On the left side of a drone, this piece joins a round tail boom to a tail panel that slopes up and inboard at 48 degrees; one is needed for each of 30 aircraft a year. From the boom's axis under the control surface's hinge line, the 69.85 mm boom comes from ahead and ends 125 mm before the hinge, while the panel's end face lies 90 mm up the slope, has a 300 mm chord, 12% thick, starting 215 mm ahead of the hinge, and brings spars of 22.2 and 9.5 mm, 160 and 40 mm ahead, each reaching 42 mm in. The boom has a 6.6 mm cross hole 210 mm ahead of the hinge, which rises 5 degrees toward the inboard side, and a 4 mm lead runs out of the boom's end and up into the panel, 60 mm ahead of the hinge. The front spar brings about 45 N m of bending, the boom needs a back-up should its main hold fail, a 9.5 mm hinge tube has to draw out through the piece, and it flies outdoors.

A sleeve, two angled sockets and a faired skin in one piece would need a complex mould. At 30 a year I print it in PA12 powder and paint it against sun and rain.

The sleeve is 76 mm outside, with about 2.9 mm of wall round the boom. It holds 129 mm of boom, and a lip at its end sets the depth.

The front spar's socket is 42 mm deep. Its peak pressure is about 6 × 45,000 / (22.2 × 42²) = 7 MPa, which PA12 bears easily. Both sockets have walls of about 2.9 mm, and a 4 mm bulkhead stands under each; the front one leads its load straight down to the sleeve.

Elsewhere the body is hollow, which leaves the lead its way. The skin is 2.2 mm thick on the upright sides at the boom and 1.4 mm at the panel, but where it slopes above and below the outboard shoulder it thins to about 2.2 × sin 31° = 1.1 mm, which still prints in PA12. A 26 mm boss inboard holds a threaded insert for an M6 screw, which pins the boom if the glue should fail. A 10.5 mm hole along the hinge line lets the tube out.

CAD program (CadQuery, mm):

```python
"""Left tail root."""

import math
import cadquery as cq

BOND = 0.15  # glue line
WING_SECTION = (0.15, 0.04)
BLUNT, ROLL_OFF = 3, 12  # the trailing edge is rounded
PRINT_WALL = 1.4
TORQUE_D = 9.525
CANT = 5  # degrees by which the boom's cross hole, and the nub over it, rise toward the inboard side
TAIL_BOOM_D = 69.85
TAIL_LEAD = -215
TAIL_CHORD = 300
TAIL_SECTION = (0.12, 0)
TAIL_SLOPE = 48
TAIL_STUB = 90
TAIL_KNUCKLE, KNUCKLE_LEAD = ((12, 9, 0.29), (-22, 9, 0.29), (-42, 0, 0.14)), -240  # rows: height, outboard shift, thickness as a share of the chord
SLEEVE_D, SLEEVE_START = 76, -254
NUB_D, NUB_Y, NUB_REACH = 26, -210, 58
TAIL_BOOM_END, KNUCKLE_WALL, NUB_SEAT = -125, 2.2, 52
TAIL_SPARS, TAIL_SPIGOT = ((-160, 22.225), (-40, 9.525)), 42  # station and diameter
TAIL_BULKHEAD, TAIL_SOCKET_WALL = 4, 3
Y = cq.Vector(0, 1, 0)

FOIL_STEPS = (0, 0.0012, 0.005, 0.0125, 0.026, 0.047, 0.08, 0.125, 0.19, 0.27, 0.37, 0.48, 0.59, 0.7, 0.8, 0.88, 0.95, 1)


def naca(s, thickness, camber):
    """Half thickness and camber line of a four-digit section of unit chord."""
    half = 5 * thickness * (0.2969 * math.sqrt(s) - 0.126 * s - 0.3516 * s ** 2 + 0.2843 * s ** 3 - 0.1036 * s ** 4)
    return half, camber * ((0.8 * s - s * s) / 0.16 if s < 0.4 else (0.2 + 0.8 * s - s * s) / 0.36)


def foil_height(u, chord, side, section):
    """How far the upper (1) or lower (-1) surface stands from the chord plane, u behind the leading edge."""
    half, camber = naca(u / chord, *section)
    return chord * (half + side * camber) + BLUNT * (u / chord - (max(u - chord + ROLL_OFF, 0) / ROLL_OFF) ** 3)


def foil_points(lead, chord, side, section, inset=0.0, past=0):
    """One surface as (y, z), from the leading edge to past behind the trailing edge."""
    points = []
    for u in [s * (chord - 30) for s in FOIL_STEPS] + [chord + d for d in (-19, -12, -8, -4, 0, 4) if d <= past]:
        h = foil_height(u, chord, side, section)
        slope = math.atan2(foil_height(u + 1e-4, chord, side, section) - h, 1e-4) if u else math.pi / 2
        points.append((lead + u + inset * math.sin(slope), side * (h - inset * math.cos(slope))))
    return points


def foil_edge(points, side):
    model = foil_points(0, 500, side, WING_SECTION, past=4)[:len(points)]
    parameters = [0.0]
    for a, b in zip(model, model[1:]):
        parameters.append(parameters[-1] + math.dist(a, b))
    return cq.Edge.makeSpline(points, parameters=parameters)


def foil_wire(lead, chord, section, inset, place):
    """A whole section; one that is inset ends square, short of the trailing edge."""
    upper, lower = ([place(y, z) for y, z in foil_points(lead, chord, side, section, inset, -12 if inset else 0)] for side in (1, -1))
    tail = [cq.Edge.makeLine(upper[-1], lower[-1])] if inset else []
    return cq.Wire.assembleEdges([foil_edge(upper, 1), *tail, foil_edge(lower, -1)])


UP_THE_TAIL = cq.Vector(-math.cos(math.radians(TAIL_SLOPE)), 0, math.sin(math.radians(TAIL_SLOPE)))
TAIL_END = cq.Plane(origin=UP_THE_TAIL * TAIL_STUB, xDir=Y, normal=UP_THE_TAIL)
NUB = cq.Plane(origin=(0, NUB_Y, 0), xDir=(0, 1, 0), normal=(-math.cos(math.radians(CANT)), 0, math.sin(math.radians(CANT))))


def knuckle_form(hollow):
    """The tail's section flares to a shoulder outboard of the boom, drops past it and steps in under it."""
    across = UP_THE_TAIL.cross(Y * -1)
    stub = foil_wire(TAIL_LEAD, TAIL_CHORD, TAIL_SECTION, PRINT_WALL * hollow, lambda y, z: UP_THE_TAIL * TAIL_STUB + Y * y + across * z)
    wall, chord = KNUCKLE_WALL * hollow, TAIL_LEAD + TAIL_CHORD - KNUCKLE_LEAD

    def level(height, shift, thick):
        floor = max(height, TAIL_KNUCKLE[-1][0] + wall)
        return foil_wire(KNUCKLE_LEAD, chord, (thick, 0), wall, lambda y, z: cq.Vector(shift + z, y, floor))

    return cq.Workplane(obj=cq.Solid.makeLoft([stub, *(level(*row) for row in TAIL_KNUCKLE)], True))


def boom_rod(d, start, end):
    """A cylinder on the boom's axis."""
    return cq.Workplane("XZ", origin=(0, start, 0)).circle(d / 2).extrude(start - end)


def make_left_tail_root():
    """Its origin is on the boom's axis, under the hinge line. A screw in the inboard nub pins the boom in its sleeve, and backs up the bond."""
    hollow = knuckle_form(True)
    # a wall under each tail spar
    for y, _ in TAIL_SPARS:
        hollow = hollow.cut(cq.Workplane(origin=(0, y, 0)).box(400, TAIL_BULKHEAD, 400))
    front = TAIL_SPARS[1][0]
    hollow = hollow.cut(
        cq.Workplane(TAIL_END)
        .workplane(offset=-PRINT_WALL)
        .moveTo((front + 200) / 2, 0)
        .rect(200 - front, 100)
        .extrude(PRINT_WALL + 1)
    )

    boss = cq.Workplane(NUB).circle(NUB_D / 2).extrude(NUB_REACH).edges("<X").fillet(6)

    part = (
        knuckle_form(False)
        .cut(hollow)
        .union(boom_rod(SLEEVE_D, SLEEVE_START, TAIL_BOOM_END + 3))
        .union(boss)
    )

    # a socket for each tail spar, from the end face inward
    for y, d in TAIL_SPARS:
        socket = cq.Workplane(TAIL_END).moveTo(y, 0)
        part = part.union(socket.circle(d / 2 + TAIL_SOCKET_WALL).extrude(-(TAIL_SPIGOT + TAIL_SOCKET_WALL)))
        part = part.cut(socket.circle(d / 2 + BOND).extrude(-(TAIL_SPIGOT + 0.3)))

    part = (
        part
        .cut(boom_rod(TAIL_BOOM_D + 2 * BOND, TAIL_BOOM_END, TAIL_BOOM_END - 200))
        .cut(boom_rod(TAIL_BOOM_D - 6, TAIL_BOOM_END, TAIL_BOOM_END + 3))
        .cut(cq.Workplane(obj=cq.Solid.makeCone(TAIL_BOOM_D / 2 + 1, TAIL_BOOM_D / 2, 1, Y * SLEEVE_START, Y)))
    )
    for d, depth in ((11, NUB_REACH - NUB_SEAT), (7, NUB_REACH - 30)):
        part = part.cut(cq.Workplane(NUB).workplane(offset=NUB_REACH).circle(d / 2).extrude(-depth))
    # the hinge tube draws out here
    return part.cut(cq.Workplane(TAIL_END).circle((TORQUE_D + 1) / 2).extrude(-2 * TAIL_STUB))


result = make_left_tail_root()
```
